Two equal gears in a robot's wrist lie too far apart to mesh. A third between them passes the drive on, in a flat, greased case.

- Outer gears: module 2, 26 teeth, 20° pressure angle, axes 106 mm apart. The new gear's axis is midway.
- A fixed pin there, with a 15 mm journal, carries two 6902 bearings (15 x 28 x 7). From the pin's shoulder they fill 0 to 14 mm, as do the outer gears' teeth.
- An 18 mm washer holds the inner rings, at 14 to 16 mm. The case cover is at 20 mm.
- Torque from the driving gear: 11 N m in steady work, 66 N m at most, in both directions, at about 1,900 rpm.
- The bearings must not creep out of the gear.
- Teeth cannot be ground in this shop.
- 300 a year.

Half the distance is 53 mm, so the gear has 2 × 53 / 2 − 26 = 27 teeth, and is 58 mm across the tips. Its teeth are 14 mm wide, like those of its neighbours.

At 66 N m the tooth force is 66 / 0.026 = 2.5 kN, or about 2,540 / (14 × 2 × 0.35) = 260 MPa at the root. An idler's teeth are bent both ways in each turn, so I choose 16MnCr5, case-hardened. The teeth are hobbed before hardening and stay as they come out. Only the bore is ground afterwards, to a press fit on the 28 mm outer rings. The wheel can't grind a sharp corner at the lip, and on what it left there the outer ring might not seat. It therefore runs out into a groove 1.5 mm wide and 0.3 mm deep, which is turned into the bore at that end before hardening. The ring there still bears on 5.5 mm of its 7 mm.

Both bearings lie fully under the teeth and share the load. The lip that stops them therefore stands beside the teeth, in a 2 mm collar on the cover's side. Its 26 mm hole touches only the outer ring and clears the washer. The whole gear is 16 mm long, 4 mm short of the cover.

The lip stops the bearings only toward the cover. Toward the pin's shoulder they would have the press fit alone, and an N7 bore of up to 27.993 mm can be 0.002 mm loose on a ring of 27.991 mm. The gear could then slide along its bearings and rub on the cover, so I also fix both outer rings in the bore with retaining compound. On 6 mm of one ring's width it covers π × 28 × 6 = 530 mm², and at only 5 N/mm² holds 2.6 kN, while spur teeth give no thrust. It is spread thinly on the clean bore, so that none reaches the balls. Gear and bearings are then replaced as one.

The model, in CadQuery:

```python
"""Idler gear."""

import cadquery as cq
from math import acos, cos, degrees, pi, radians, sin, tan


def polar(radius, angle):
    return (radius * cos(radians(angle)), radius * sin(radians(angle)))


PIVOT_BEARING = (40, 62, 22)
SIDE_GEARS, SIDE_GEAR_X = (2, 26, 27), (-86, -72)  # module, gear, idler
BEARINGS = {"6902": (15, 28, 7), "6003": (17, 35, 10), "6808": (40, 52, 7), "6910": (50, 72, 12), "6012": (60, 95, 18), "6213": (65, 120, 23), "7009": (45, 75, 16),
            "GE40": PIVOT_BEARING}
PRESS_SEAT = {name: outside - (0.012 if outside < 50 else 0.02) for name, (_, outside, _) in BEARINGS.items()}  # N7

BACKLASH = 0.08


def half_tooth(module, teeth, radius):
    """Half the angle that a 20 degree involute tooth takes up at a radius."""
    base = module * teeth / 2 * cos(radians(20))
    pressure = acos(min(1, base / radius))
    return degrees((pi / 2 - BACKLASH / module) / teeth + tan(radians(20)) - radians(20) - tan(pressure) + pressure)


def tip_d(module, teeth):
    return module * (teeth + 2)


def spur_teeth(module, teeth, start, end):
    """The gaps of a spur gear that has a tooth on +x."""
    pitch = module * teeth / 2
    root, tip = pitch - 1.25 * module, pitch + 1.05 * module
    foot = max(root, pitch * cos(radians(20)))
    low, high = [[polar(r, 180 / teeth + side * (180 / teeth - half_tooth(module, teeth, r))) for r in (root, foot, (foot + tip) / 2, tip)] for side in (-1, 1)]
    gap = cq.Workplane("XY", origin=(0, 0, start)).moveTo(*low[0])
    if foot > root:
        gap = gap.lineTo(*low[1])
    gap = (
        gap.threePointArc(low[2], low[3])
        .lineTo(*polar(tip + module, 180 / teeth))
        .lineTo(*high[3])
        .threePointArc(high[2], high[1])
    )
    if foot > root:
        gap = gap.lineTo(*high[0])
    tool = gap.close().extrude(end - start).val()
    return cq.Workplane("XY").polarArray(0, 0, 360, teeth).eachpoint(lambda loc: tool.moved(loc))


IDLER_WIDTH = SIDE_GEAR_X[1] - SIDE_GEAR_X[0]
IDLER_TIP, IDLER_BORE = tip_d(SIDE_GEARS[0], SIDE_GEARS[2]) / 2, PRESS_SEAT["6902"] / 2  # retaining compound also holds both outer rings
IDLER_HUB, IDLER_LIP, IDLER_LENGTH = 18, 13, IDLER_WIDTH + 2  # the lip lies beside the teeth, so that both bearings carry alike
IDLER_RELIEF = (0.3, 1.5)  # depth, length: the grinding wheel runs out here, at the lip
IDLER_PROFILE = [(IDLER_BORE, 0), (IDLER_TIP, 0), (IDLER_TIP, IDLER_WIDTH), (IDLER_HUB, IDLER_WIDTH), (IDLER_HUB, IDLER_LENGTH), (IDLER_LIP, IDLER_LENGTH),
                 (IDLER_LIP, IDLER_WIDTH), (IDLER_BORE + IDLER_RELIEF[0], IDLER_WIDTH), (IDLER_BORE + IDLER_RELIEF[0], IDLER_WIDTH - IDLER_RELIEF[1]),
                 (IDLER_BORE, IDLER_WIDTH - IDLER_RELIEF[1])]

gear = cq.Workplane("XZ").polyline(IDLER_PROFILE).close().revolve(360, (0, 0), (0, 1))
gear = gear.cut(spur_teeth(SIDE_GEARS[0], SIDE_GEARS[2], 0, IDLER_WIDTH))

result = gear
```
